At the tip of each drone arm, two motor mounts sit on parallel tubes, one above the other. The bridge ties the mounts together and carries two navigation lamps. Six per machine, 300 a year.

Datum: midway between the tubes, on the motors' axis; x along the arm, z up.
- Tubes: 38.1 mm outside, axes at z = ±40; both end at x = 24.
- Lower motor: its mount's foot, 68 mm along x and 56 mm along y, has its top at z = -76, and the motor hangs under it.
- Mount ears: they point at each other and end at z = ±3. They are 20 mm thick, from y = -10 to 10. Two M5 screws cross each ear along y, at x = ±8, z = ±10, and also close the mount on its tube.
- Lamps: 20 mm across, 12 mm high, with an 8 mm long M6 stud on top. They must come off downward without dismantling the arm.

If one motor stops, the bridge passes 110 N vertically between the mounts. The tubes can bear the arm's bending without a lengthwise tie here. It sees rain, and shaking at 33 to 45 Hz.

The screws that close the ears can hold the bridge as well, so it needs an upright cheek beside the ears and a level shelf between them. The two cross each other, and one folded sheet cannot make a cross. An extruded 6063-T6 profile can, sawn to 96 mm and drilled.

The cheek is 4 mm thick and 30 mm high, and lies on the ears' faces at y = 10. Four 5.5 mm holes take the M5 screws. 110 N is a light load for it.

The shelf is 3 mm thick and passes through the 6 mm gap between the ears with 1.5 mm on each side. It is 84 mm wide, so the lamps can sit at y = ±30. Their holes are at x = 34, so the lamps begin at x = 24, where the tubes end. A lamp's inner edge is also 20 mm from the centreline and the tube's flank 19 mm. A lamp drops by its stud's 8 mm, which brings its underside to z = -21.5, and then comes away outward, well above the lower mount's foot. The profile's long edges are rounded to 0.8 mm; the sawn ends are drawn square and must be deburred.

The model, in OpenSCAD:

```openscad
// Tip bridge. Its cheek ties the two motor mounts together; its shelf carries the lamps.

$fn = 96;

TUBE_Z = 40;  // each tube's axis from midway
CLEAR_5 = 5.5;  // clearance holes
CLEAR_6 = 6.6;
MOUNT_EAR_W = 20;
MOUNT_PINCH = [8, 30];
BRIDGE_L = 96;
BRIDGE_W = 84;
BRIDGE_T = 3;
BRIDGE_CHEEK_H = 30;
BRIDGE_CHEEK_T = 4;
BRIDGE_FILLET = 0.8;
LAMP_AT = [34, 30];
BOTH = [1, -1];

CHEEK_Y = (MOUNT_EAR_W + BRIDGE_CHEEK_T) / 2;
eps = 0.1;

module bridge_section() {
    // rounds the outer and the inner corners
    offset(r = BRIDGE_FILLET)
        offset(r = -2 * BRIDGE_FILLET)
            offset(delta = BRIDGE_FILLET) {
                square([BRIDGE_W, BRIDGE_T], center = true);
                translate([CHEEK_Y, 0])
                    square([BRIDGE_CHEEK_T, BRIDGE_CHEEK_H], center = true);
            }
}

module bridge() {
    difference() {
        rotate([90, 0, 90])
            linear_extrude(height = BRIDGE_L, center = true)
                bridge_section();

        // motor mount bolts, through the cheek
        for (x = BOTH, z = BOTH)
            translate([x * MOUNT_PINCH[0], CHEEK_Y, z * (TUBE_Z - MOUNT_PINCH[1])])
                rotate([90, 0, 0])
                    cylinder(d = CLEAR_5, h = BRIDGE_CHEEK_T + 2 * eps, center = true);

        // lamp bolts, through the shelf
        for (side = BOTH)
            translate([LAMP_AT[0], side * LAMP_AT[1], 0])
                cylinder(d = CLEAR_6, h = BRIDGE_T + 2 * eps, center = true);
    }
}

bridge();
```
